We need the lower end plate of a motorised torch lifter, where a sliding ram comes out into dust and spatter. Datum: the ram's axis at the plate's outer face; y across, z away from the machine.

A flanged ball bush guides the ram. Its 40 mm sleeve passes outward through the plate, and its flange bolts to the inner face with four M5 screws on a 51 mm circle, at 45°. Two 12 mm guide shafts, at y ±42, z 0, enter the inner face by 4 mm; their ends are tapped M4. The ram sets their line, so they must be able to shift 0.15 mm any way before they are fixed.

The back plate's face is at z −31. Its M4 screws come up at y ±27 and ±51, and 4 mm dowels stand 5 mm high at y ±39, all 5 mm behind the outer face. A cover, 117.5 mm wide inside with its top at z 31.25, takes M3 side screws at z 22 in the same plane.

The bush pushes sideways with up to 520 N, 11.5 mm outside the plate. Quantity: 1,000 a year.

The bush's bore and the shafts' seats must agree, so all three are cut in one set-up in a milled 6061 plate. It is 117 x 62 mm, which leaves 0.25 mm to the cover at the sides and top.

A thickness of 10 mm gives the bush's M5 screws up to two diameters of thread. It also puts the foot's M4 threads, 10 mm deep, in the middle of the edge. The bore has a lead-in chamfer, and 11 mm of metal stays between it and the foot. It is bored to 40 H7, 40.000 to 40.025 mm, and the model has it at 40.012 mm, in the middle. A bore of 40.03 mm would be 0.005 mm over the top of the H7 that the bush needs.

The shaft seats are 12.3 mm across, which gives the 0.15 mm of shift all round. They are 4 mm deep and leave 6 mm for an end screw to pull against. The 4.5 mm screw holes let an M4 screw move 0.25 mm, so they don't spoil the adjustment. The dowel holes are 6 mm deep for pins that stand 5 mm.

The model, in CadQuery:

```python
"""Ram plate. The origin is on the ram's axis at the inner face, 10 mm behind the brief's datum.

x runs across (the brief's y), y away from the machine (the brief's z), and z outward along the ram.
"""

import math
import cadquery as cq

PITCH = {3: 0.5, 4: 0.7, 5: 0.8, 6: 1, 12: 1.5}
CORE = {3: 2.5, 4: 3.3, 5: 4.2, 6: 5, 12: 10.5}
CLEAR = {3: 3.4, 4: 4.5, 5: 5.5}
LEAD_IN = 0.5
SLIP = 0.012  # the bush's bore over its ground sleeve: the middle of H7
BODY_W = 117
BASE_T = 8
END_T, END_H, END_R = 10, 62, 2
AXIS_H = END_H / 2  # the ram's axis over the back plate
AXIS_Z = BASE_T + AXIS_H
COVER_HIGH_Z = 61
COVER_TAP, COVER_MOUTH = 8, 3.6
FOOT_TAP = 10
DOWEL_D = 4
DOWEL_SEAT = 6
DOWEL_FIT = 0.03
RAM_PLATE_SCREWS, RAM_PLATE_DOWELS = (-51, -27, 27, 51), (-39, 39)
SHAFT_Y = 42
SHAFT_D = 12
SHAFT_SEAT = 4
SHAFT_PLAY = 0.3  # in the ram plate: with the ram fully out the shafts take their line from it, and then their screws are tightened
GUIDE_D = 40
GUIDE_PCD = 51


def sin(degrees):
    return math.sin(math.radians(degrees))


def cos(degrees):
    return math.cos(math.radians(degrees))


GUIDE_SCREWS = [(GUIDE_PCD / 2 * cos(a), GUIDE_PCD / 2 * sin(a)) for a in (45, 135, 225, 315)]
SHAFTS = [(-SHAFT_Y, 0), (SHAFT_Y, 0)]


def drill_depth(size, depth):
    """How deep the core hole under a blind thread goes."""
    return depth + 2 * PITCH[size]


def end_plate_edge_holes(plate):
    plate = (
        plate.faces("<Y").workplane(origin=(0, 0, END_T / 2))
        .pushPoints([(y, 0) for y in RAM_PLATE_SCREWS])
        .hole(4, FOOT_TAP)
        .pushPoints([(y, 0) for y in RAM_PLATE_SCREWS])
        .hole(CORE[4], drill_depth(4, FOOT_TAP))
        .pushPoints([(y, 0) for y in RAM_PLATE_DOWELS])
        .hole(DOWEL_D + DOWEL_FIT, DOWEL_SEAT)
        .pushPoints([(y, 0) for y in RAM_PLATE_DOWELS])
        .hole(DOWEL_D - 0.2, DOWEL_SEAT + 1)
    )
    for side in ("<X", ">X"):
        plate = (
            plate.faces(side).workplane(origin=(0, COVER_HIGH_Z - AXIS_Z, END_T / 2))
            .pushPoints([(0, 0)])
            .cskHole(3, COVER_MOUTH, 90, COVER_TAP)
            .pushPoints([(0, 0)])
            .hole(CORE[3], drill_depth(3, COVER_TAP))
        )
    return plate


plate = (
    cq.Workplane("XY")
    .rect(BODY_W, END_H)
    .extrude(END_T)
    .edges("|Z and >Y")
    .fillet(END_R)
    .faces("<Z").workplane(origin=(0, 0, 0))
    .pushPoints([(0, 0)])
    .cskHole(GUIDE_D + SLIP, GUIDE_D + SLIP + 2 * LEAD_IN, 90)  # LMK25 housing bore, 40 H7
    .pushPoints(GUIDE_SCREWS)
    .hole(5)
    .pushPoints(SHAFTS)
    .cboreHole(CLEAR[4], SHAFT_D + SHAFT_PLAY, SHAFT_SEAT)
)
plate = (
    plate.faces("<Z")
    .edges("%CIRCLE")
    .filter(lambda edge: abs(edge.radius() - (SHAFT_D + SHAFT_PLAY) / 2) < 1e-4)
    .chamfer(LEAD_IN)
)

result = end_plate_edge_holes(plate)
```
